A folding propeller blade turns on an upright steel bush of 7.94 mm diameter, and needs a bearing face above and below its root, which is 20 mm across. A disc spring on a 14 mm shim nips the stack with 140 N. The drag must hold a blade of 54 g, with its centre of mass about 150 mm from the pivot, when the drone is carried on its side, yet let it swing out smoothly as the rotor starts, without stick and without grease, in rain and dust. A drone has eight blades, so 480 pieces are needed a year.

The blade's weight turns it with 0.054 x 9.81 x 0.15 = 0.08 N m, so I aim for about twice that. Under 140 N and with a friction of 0.08, the lower face, 6.8 mm in mean radius, and the upper one, pressed by the shim at about 5.6 mm, give 0.08 x 140 x 0.0124 = 0.14 N m. PTFE has about that friction, hardly sticks at the start, and needs no grease that would gather dust.

The washer is a plain ring punched from 1 mm sheet. It must not be cut by laser, whose heat breaks PTFE down into poisonous fumes, hydrogen fluoride among them. It is 19 mm across, just inside the root's 20 mm, so its edge doesn't stand out. The bore of 8.3 mm turns freely on the bush. The shim presses on about 100 mm² with 1.4 MPa, which is low enough to limit creep in so soft a plastic.

CAD program (CadQuery, mm):

```python
"""Blade washer."""

import cadquery as cq

WASHER_T = 1
WASHER_D = 19
PIVOT_D = 8

washer = (
    cq.Workplane("XY")
    .circle(WASHER_D / 2)
    .circle((PIVOT_D + 0.3) / 2)
    .extrude(WASHER_T)
)

result = washer
```
